- Closes the end of a stainless 304 cross tube and gives it a thread, so that a track's outer plate can be bolted on.
- The tube is 30 mm outside and 27 mm inside, and the plug stays in it for good.
- Datum: the plate's inner face. A 1 mm shim lies against it, and the tube ends 4 mm from it.
- An M8 x 20 bolt comes through the 5 mm plate and the shim.
- Once the plug is welded in, the tube's end is pushed through a clamp bored 30.1 mm.
- When the robot is lifted, the joint carries about 150 N across the tube.
- Outdoors, in washing water.
- 400 a year.

The plug is welded to a 304 tube and stands in the wet, so I turn it from 304 as well.

Between shim and tube there are 3 mm, which become a head 29 mm across. It is 0.5 mm smaller all round than the tube, and the step gives the weld a corner to lie in. The weld is dressed flush with the tube, or the end won't go through the clamp. The head's face is what the shim bears on, so the bolt clamps plug, shim and plate together, and its preload doesn't pass through the weld. Behind it a 26.7 mm shank goes 13 mm into the 27 mm bore and centres the plug. A 1 mm chamfer leads it in.

The bolt reaches 20 - 5 - 1 = 14 mm into the plug. The plug is 16 mm long in all and threaded right through, so the bolt never bottoms, and 14 mm is plenty for M8. The through hole also lets hot air out of the tube while the second end is welded.

CAD program (OpenSCAD, mm):

```openscad
// Tube plug. z = 0 is the head's face, a shim's 1 mm from the plate's inner face; the shank points along -z, into the tube.

$fn = 96;

TUBE_D = 30;
PLUG_HEAD = 3;
CROSS_TUBE_WALL = 1.5;

PLUG_LENGTH = 16;
BORE_D = 8;  // M8
CHAMFER = 1;

module tube_plug() {
    r = (TUBE_D - 2 * CROSS_TUBE_WALL - 0.3) / 2;
    head_r = (TUBE_D - 1) / 2;

    rotate_extrude()
        polygon([
            [BORE_D / 2, -PLUG_LENGTH],
            [r - CHAMFER, -PLUG_LENGTH],
            [r, -PLUG_LENGTH + CHAMFER],
            [r, -PLUG_HEAD],
            [head_r, -PLUG_HEAD],
            [head_r, -CHAMFER],
            [head_r - CHAMFER, 0],
            [BORE_D / 2, 0]
        ]);
}

tube_plug();
```
